A truck's steering handle stands on a steel shelf that juts out from an upright back plate. A pair of these parts, one near each side, stiffens the corner below the shelf.

- Datum: the back plate's front face and the shelf's underside.
- The back plate is 8 thick and reaches 112 down.
- The shelf is 12 thick. Where this part stands it reaches 177 forward.
- The handle's axis is 174 forward. A 500 N pull acts on the handle 615 above the datum, and the pair shares it.
- A bundle of moving leads crosses below the shelf. With the steering centred it lies 117 to 157 forward and at least 45 down. It swings as the wheel steers, so leave it room.
- 120 are needed a year.

A triangle does this job, deep at the back plate, where a tall weld spreads the load, and shallow toward the handle. The part runs 147 forward and is 106 deep at the back. There it bears 500 x 615 / 2 / (8 x 106² / 6) = 10 MPa. Halfway along it is 66 deep and bears 27 MPa, and nearer the tip the shelf itself takes over. So stiffness and welding set the 8 mm thickness, not strength.

The sloping lower edge is there for the leads. A full rectangle would cut straight through the bundle. At 117 forward the slope is only 36 down, and it rises further toward the tip.

The tip is 15 high and the foot 15 wide, so neither end runs out to a thin point that the weld would burn away. The foot stops 6 above the back plate's edge, which leaves room to weld round it. The piece is laser-cut from mild steel plate, and both sides use the same blank.

CAD program (build123d, mm):

```python
"""Bracket web. x runs toward the back plate, whose front face is at 137; y runs up, and the shelf's underside is at 704."""

from build123d import *

SEAM_Y = 145
PLATE = 8
BRACKET_Z0 = 592
BRACKET_TOP = 716
BRACKET_T = 12


def outline(points, radii=None, mode=Mode.ADD):
    """A polygon in the open sketch; radii: {index of a corner: radius}."""
    add(rounded(points, radii or {}), mode=mode)


def rounded(points, radii):
    face = Face(Wire.make_polygon([Vector(*p) for p in points]))
    if face.normal_at().Z < 0:
        face = Face(Wire.make_polygon([Vector(*p) for p in reversed(points)]))
    for index, radius in radii.items():
        face = face.fillet_2d(radius, [face.vertices().sort_by_distance(Vector(*points[index]))[0]])
    return face


top, back = BRACKET_TOP - BRACKET_T, SEAM_Y - PLATE
with BuildPart() as web:
    with BuildSketch():
        outline([(back, top), (-10, top), (-10, top - 15), (back - 15, BRACKET_Z0 + 6), (back, BRACKET_Z0 + 6)])
    extrude(amount=PLATE)

result = web.part
```
